This is the "play" key on a toy robot's belly, pressed by a child's finger. Datum: the inner end of its sleeve, on the sleeve's axis, with "out" toward the child.

The sleeve's bore is 8.81 mm at the datum and narrows to 8.55 mm at 12.6 mm out. The sleeve is 11 mm outside and has a slot at the bottom, 1.6 mm wide and 2.1 mm deep from its inner end. The robot's skin crosses the axis 6.6 mm out and falls away by 17° to the child's left and 13° downward.

A circuit board lies 4.2 mm behind the datum. On it stands a silicone switch dome, 7.8 mm across at its foot and 3.8 mm at its top, which is 0.85 mm behind the datum when free. It gives the return force and needs a stroke of 1 mm. A 50 N push must not crush it. Expect drips. Yearly need: 100,000.

A child must find this key by touch, and a hard push has to bypass the dome. It is moulded in ABS.

The shank has the sleeve's taper with 0.2 mm of play. Its face is tilted like the skin and stands 1.3 mm out, so it is still 0.3 mm proud when pressed. A triangle raised by 0.5 mm marks "play".

A flange of 10.6 × 1 mm stops the key at the sleeve's end and preloads the dome by 0.15 mm. Two legs behind it, 2.2 mm long, meet the board after 1 mm. They stand outside the dome's foot and carry 50 N over 4.8 mm², about 10 MPa.

A tilted face mustn't turn, so a lug 1.2 mm wide runs in the slot. It is 1.9 mm long and still engages by 0.9 mm when pressed.

The shank is hollow, with walls of 1.2 to 1.4 mm against sink marks, and a central post pushes the dome. The gate lies on the flange, out of sight.

The model, in FreeCAD:

```python
"""Play button."""

import math
import FreeCAD as App
import Part
from FreeCAD import Vector

SIDES = (-1, 1)
DRAFT = 0.6
KEY_D = 8.5
KEY_TRAVEL = 1
KEY_TOP = 7.9
KEY_DOWN = 13
KEY_OUT = 17
KEY_RELIEF = 0.5
KEY_FLANGE_D = 10.6
KEY_FLANGE_T = 1
KEY_L, KEY_TIP_D = 12.6, KEY_D - 0.15  # keys and sleeves share one taper, of this size so far from the flange
DOME_H = 3.2


def lean(length, draft=DRAFT):
    return abs(length) * math.tan(math.radians(draft))


def block(x0, x1, y0, y1, z0, z1):
    return Part.makeBox(abs(x1 - x0), abs(y1 - y0), abs(z1 - z0), Vector(min(x0, x1), min(y0, y1), min(z0, z1)))


def peg(tip, root, d, draft=DRAFT):
    """A boss or hole that is d across at its tip and widens by the draft toward its root."""
    way = root - tip
    return Part.makeCone(d / 2, d / 2 + lean(way.Length, draft), way.Length, tip, way)


def peg_z(at, tip, root, d, draft=DRAFT):
    return peg(Vector(*at, tip), Vector(*at, root), d, draft)


def key_button(top, out, sign):
    """A hollow key whose face follows the belly; z points out of the shell, from the flange."""
    normal = Vector(math.tan(math.radians(out)), -math.tan(math.radians(KEY_DOWN)), 1)
    face = App.Placement(Vector(0, 0, top), App.Rotation(Vector(0, 0, 1), normal)).toMatrix()
    r, leg = KEY_D / 2, DOME_H - KEY_TRAVEL

    p = peg_z((0, 0), KEY_L, 0, KEY_TIP_D).common(block(-9, 9, -9, 9, -20, 0).transformed(face))
    p = p.makeFillet(0.6, [e for e in p.Edges if e.BoundBox.ZMin > top / 2])
    raised = sign.extrude(Vector(0, 0, top + 4)).common(block(-9, 9, -9, 9, -0.5, KEY_RELIEF).transformed(face))
    flange = Part.makeCylinder(KEY_FLANGE_D / 2, KEY_FLANGE_T, Vector(0, 0, -KEY_FLANGE_T))
    key = block(-0.6, 0.6, -r + 0.5, -r - 0.9, 0, 1.9)  # key against turning
    legs = [block(-1.2, 1.2, s * 4.1, s * 5.1, -KEY_FLANGE_T, -KEY_FLANGE_T - leg) for s in SIDES]  # stop legs
    p = p.multiFuse([raised, flange, key] + legs).removeSplitter()

    hollow = peg_z((0, 0), top + 3, -KEY_FLANGE_T, KEY_D - 2.6).cut(peg_z((0, 0), -KEY_FLANGE_T, top + 3, 2.2))
    hollow = hollow.common(block(-9, 9, -9, 9, -20, -1.4).transformed(face))
    return p.cut(hollow).removeSplitter()


def polar(radius, angle):
    return Vector(radius * math.cos(math.radians(angle)), radius * math.sin(math.radians(angle)), 0)


# triangle with a corner on +x, its corners rounded by 0.3
arcs = []
for a in (0, 120, 240):
    centre = polar(2.9 - 2 * 0.3, a)
    arcs.append(Part.Arc(*[centre + polar(0.3, a + turn) for turn in (-60, 0, 60)]).toShape())

edges = []
for i, arc in enumerate(arcs):
    start = arc.valueAt(arc.LastParameter)
    following = arcs[(i + 1) % 3]
    end = following.valueAt(following.FirstParameter)
    edges += [arc, Part.LineSegment(start, end).toShape()]
sign = Part.Face(Part.Wire(edges))

result = key_button(KEY_TOP, -KEY_OUT, sign)
Part.show(result)
```
